We tension a conveyor belt by pushing its two end bearing plates outward along the beam. Your part is the fixed point that the pushing is done from, one on each side of the beam.

Datum is the beam's side face, at the middle of its T-slot (slot 8, M6 nuts). The bearing plate lies on the same face, 12 thick and 24 up and down from the slot. Its end edge starts 9 from your part when the belt is set, and that gap must stay free because the plate slides back to let the belt on. Push on the plate's edge near the middle of its thickness, clear of the slot. Stay within the beam's height, 24 either way.

The push is up to 300 N a side, only while setting; the plate is then clamped by its own screws. 120 a year.

A small block with two crossed holes does it. I mill it from 6061 bar, 16 x 14 x 30.

One 6.6 hole takes an M6 screw into the slot nut. At about 6 kN of clamping and a friction of 0.15 it resists 900 N, three times the push. The other hole is an M6 thread along the beam, for the pushing screw. It sits 7 out from the beam's face, 1 off the middle of the 12 mm plate, and 13 above the slot, so the two screws miss each other.

That 13 mm offset tries to turn the block: 300 × 13 = 3.9 N·m. The face reaches 20 above the slot and 10 below, so friction acts far enough out to hold it. The thread runs the full 16 mm, which suits aluminium that is adjusted again and again.

The block is the same for both sides: turned over, it pushes below the slot instead of above.

The model, in build123d:

```python
"""Tension block."""

from build123d import *

CLEAR = {3: 3.4, 4: 4.5, 5: 5.5, 6: 6.6, 8: 9, 10: 11, 12: 13.5, 14: 15.5, 16: 17.5}  # metric screw sizes and their clearance holes
HIGH = (Align.CENTER, Align.CENTER, Align.MAX)
LEFT = Rot(0, -90, 0)
FRONT = Rot(90, 0, 0)
ORIGIN = Location()


def seats(way, *points, at=ORIGIN):
    """Seats of screws and fittings: the origin lies under the head, z points out of the work."""
    return [at * Pos(*p) * way for p in points]


def block(x0, x1, y0, y1, z0, z1, mode=Mode.ADD):
    with Locations(((x0 + x1) / 2, (y0 + y1) / 2, (z0 + z1) / 2)):
        Box(abs(x1 - x0), abs(y1 - y0), abs(z1 - z0), mode=mode)


def holes(sites, d, depth):
    with Locations(*sites):
        Cylinder(d / 2, depth, align=HIGH, mode=Mode.SUBTRACT)


with BuildPart() as tensioner:
    block(-8, 8, -14, 0, -10, 20)
    holes(seats(FRONT, (0, -14, 0)), CLEAR[6], 14)
    holes(seats(LEFT, (-8, -7, 13)), 6, 16)

result = tensioner.part
```
